This cover closes the back of a welding robot's wrist, over a drive and its wiring. Yearly need: 1,000.

Datum is the centre of the cover's flat underside, z outward, +y toward the forearm joint. The wrist casting ends there in a circle of Ø162. The arm's agreed outline carries on from it as a smooth egg, whose end lies 105 mm up and 30 mm toward +y, so the +y side is steep. The cover follows that outline.

In the casting are a Ø144 opening and, in lugs that reach into it, four M4 threads at radius 72, at 45° to the axes. A sponge gasket, 3 mm free, must be held at 2 mm. The threads run through the lugs into the wrist, so a bonded seal, 8 mm across and 1 mm thick, goes under each screw head. A wiring loop rises up to 35 mm above the underside near the middle.

The wrist moves fastest and closest to people: no sharp or proud edges. It must keep out water to IP67 and withstand spatter.

The egg form and the sunk screws point to a moulding, in flame-retardant PC-ABS V0. A wall of about 3 mm follows the outline and leaves the wiring loop free.

Four drafted wells, 8.6 mm wide at the seat, sink the screw heads and their 8 mm seals. Each ends in 3 mm of plastic with a 5.96 mm hole for a pressed-in steel sleeve, which stops the screw when the gasket is at 2 mm.

The wells leave the skin at a shallow angle, and the plastic between well and skin would run out to an edge of about 15° on the steep +y side and 23° on the flatter side, too sharp for a wrist that moves close to people. All four mouths are therefore rounded to 0.5 mm. The round takes the edge back by about 3.4 mm on the steep side and 2 mm on the flatter side, and leaves a lip 1 mm thick. A flat land across the edge would blunt it too, but would leave corners of its own.

The crown is off-centre, so the gate is too: inside, 25 mm toward +y. It leaves a 0.4 mm stub where nobody sees or touches it.

The model, in CadQuery:

```python
"""Wrist cover."""

import math
import cadquery as cq

WRIST_ROWS = [((91, 104), (91, 220), 116), ((74, 104), (76, 220), 116), ((54, 103), (62, 221), 121), ((28, 100), (48, 226), 132),
              ((0, 96), (34, 232), 144), ((-28, 92), (22, 236), 154), ((-56, 91), (11, 238), 161), ((-82, 99), (0, 239), 162),
              ((-99, 113), (-24, 240), 156), ((-114, 129), (-52, 239), 143), ((-127, 144), (-80, 235), 123), ((-137, 157), (-106, 227), 96),
              ((-144, 168), (-127, 216), 66), ((-148, 178), (-140, 204), 37), ((-148.5, 186), (-146, 195), 13)]  # x, y
WRIST_CENTRE, WRIST_R = (-45, 168, 0), 81
COVER_WALL = 3
COVER_WELL = 8.6
WELL_ROUND = 0.5  # radius of the wells' mouths, where well and skin would else meet in a sharp edge
SPRUE_D, SPRUE_STUB, SPRUE_Y = 4.5, 0.4, 25  # each cover is gated inside its crown, away from its skin and its sealing rim
SLEEVE_HOLE = 5.96
SCREW_R = 72  # radius of the screw circle


def seam_plane(centre, toward, tilt_to, tilt, distance):
    """A cover's underside: distance from a ball's centre, facing toward one way and tilted to another."""
    a, b = cq.Vector(toward), cq.Vector(tilt_to)
    normal = a * math.cos(math.radians(tilt)) + b * math.sin(math.radians(tilt))
    return cq.Plane(origin=cq.Vector(centre) + normal * distance, xDir=a.cross(b), normal=normal)


SEAM = seam_plane((-41, 169, 0), (-1, 0, 0), (0, 1, 0), 30, -1)


def polar(radius, angle):
    return radius * math.cos(math.radians(angle)), radius * math.sin(math.radians(angle))


def circle_of(pcd, count, start=0):
    return [polar(pcd / 2, start + 360 * k / count) for k in range(count)]


def oval(inner, outer, width):
    """An oval section that stands square on a link's parting plane."""
    a, b, across = cq.Vector(*inner), cq.Vector(*outer), cq.Vector(0, 0, width)
    round_, quarters = circle_of(1, 24) * 2, []
    for k in (0, 6, 12, 18):
        points = [(a + b) * 0.5 + (b - a) * x + across * y for x, y in round_[k:k + 7]]
        ways = [(across * x - (b - a) * y) * (math.pi / 12) for x, y in (round_[k], round_[k + 6])]
        quarters.append(cq.Edge.makeSpline(points, tangents=ways, parameters=list(range(7)), scale=False))
    return cq.Wire.assembleEdges(quarters)


def even(rows, count=36):
    """Rows at even steps, on curves that pass through the given ones and never overshoot them."""
    flat = [(*inner, *outer, width) for inner, outer, width in rows]
    steps = [math.dist(a, b) for a, b in zip(flat, flat[1:])]
    rates = [[(v - u) / h for u, v in zip(a, b)] for a, b, h in zip(flat, flat[1:], steps)]
    slopes = [rates[0], *([2 * p * q / (p + q) if p * q > 0 else 0 for p, q in zip(a, b)] for a, b in zip(rates, rates[1:])), rates[-1]]
    for i in range(count):
        s, k = i * sum(steps) / (count - 1), 0
        while k < len(steps) - 1 and s > steps[k]:
            s, k = s - steps[k], k + 1
        t, h = s / steps[k], steps[k]
        row = [(1 + 2 * t) * (1 - t) ** 2 * a + t * (1 - t) ** 2 * h * p + t * t * (3 - 2 * t) * b + t * t * (t - 1) * h * q
               for a, b, p, q in zip(flat[k], flat[k + 1], slopes[k], slopes[k + 1])]
        yield tuple(row[:2]), tuple(row[2:4]), row[4]


def bulb(rows):
    """A smooth body lofted through oval sections."""
    return cq.Solid.makeLoft([oval(*row) for row in even(rows)])


def shrunk(solid, centre, radius, wall):
    return solid.scale(1 - wall / radius).translate(centre * (wall / radius))


def space_above(z):
    return cq.Workplane("XY", origin=(0, 0, z)).rect(400, 400).extrude(200)


def screw_well(at):
    """The sunk seat and the hole of a cover's screw. The seam of its surface faces inward, away from the thin lip."""
    x, y = at
    return (
        cq.Workplane(cq.Plane(origin=(x, y, 0), xDir=(-x, -y, 0), normal=(-y, x, 0)))
        .polyline([(0, -1), (SLEEVE_HOLE / 2, -1), (SLEEVE_HOLE / 2, COVER_WALL), (COVER_WELL / 2, COVER_WALL),
                   (COVER_WELL / 2 + 1.25, 75), (0, 75)])
        .close()
        .revolve(360, (0, 0, 0), (0, 1, 0))
    )


def well_boss(at):
    """The wall round a screw's well; it runs out to the rim."""
    angle = math.degrees(math.atan2(at[1], at[0]))
    width = COVER_WELL + 4.4
    return (
        cq.Workplane("XY", origin=(0, 0, -2))
        .center(*polar(math.hypot(*at) + 10, angle))
        .slot2D(20 + width, width, angle)
        .extrude(77, taper=-1)
    )


screws = circle_of(2 * SCREW_R, 4, 45)
body = bulb(WRIST_ROWS).moved(cq.Location(SEAM).inverse)
centre = SEAM.toLocalCoords(cq.Vector(WRIST_CENTRE))

# the hollow runs on below the seam
hollow = cq.Workplane(obj=shrunk(body, centre, WRIST_R + 5, COVER_WALL)).intersect(space_above(-1))
for p in screws:
    hollow = hollow.cut(well_boss(p))

# The top of the cover's hollow, where its sprue stands.
sprue_line = cq.Edge.makeLine(cq.Vector(0, SPRUE_Y, 0), cq.Vector(0, SPRUE_Y, 150))
crown = max(v.Z for v in sprue_line.intersect(hollow.val()).Vertices())
stub = (
    cq.Workplane("XY", origin=(0, SPRUE_Y, crown - SPRUE_STUB))
    .circle(SPRUE_D / 2)
    .extrude(SPRUE_STUB + COVER_WALL / 2)
)

shell = cq.Workplane(obj=body).intersect(space_above(0))
for p in screws:
    shell = shell.cut(screw_well(p))
shell = shell.faces("%CONE").edges("%BSPLINE").fillet(WELL_ROUND)  # the wells' mouths

result = shell.cut(hollow).union(stub)
```
